- Hangs the spinning core of a speedometer cable at its upper end and so sets how far the drive tip reaches into the gauge.
- Core: 3.2 mm wire rope, about 60 g. Its tip must stand 25.65 mm above this part's underside.
- It runs in a steel ferrule's pocket, 5 mm across and 5 mm deep from the pocket's floor. The floor has a 3.5 mm hole for the core.
- It must lift out of the open pocket with the core, and stay below the pocket's mouth in use.
- 2,280 rpm at 60 mph, greased, turning both ways.
- Fixed on the finished core, to that reach. 40,000 a year.

The load is only the core's weight, 0.6 N, so what matters is a quiet running face and a sure grip on wire rope. Soft brass C260 gives both: it runs well on steel and crimps without cracking.

I saw it from stock tube of 5 mm with a 0.8 mm wall. Its 3.4 mm bore slides over the 3.2 mm core to the gauged position. Crimping closes the bore to 3.0 mm, so it bites into the wires, and brings the outside to 4.75 mm. That leaves 0.25 mm of play in the pocket, and the collar can lift out.

The underside covers the ring between the floor's 3.5 mm hole and 4.75 mm, so the core cannot drop into the casing. At 4.5 mm the length gives the crimp nearly the whole pocket and still stays under its mouth.

CAD program (CadQuery, mm):

```python
"""Core collar."""

import cadquery as cq

COLLAR_TUBE, COLLAR_WALL, COLLAR_D, COLLAR_BORE, COLLAR_LENGTH = 5, 0.8, 4.75, 3, 4.5  # as cut, and as crimped

crimped = True

collar = (
    cq.Workplane("XY")
    .circle((COLLAR_D if crimped else COLLAR_TUBE) / 2)
    .circle((COLLAR_BORE if crimped else COLLAR_TUBE - 2 * COLLAR_WALL) / 2)
    .extrude(COLLAR_LENGTH)
)

result = collar
```
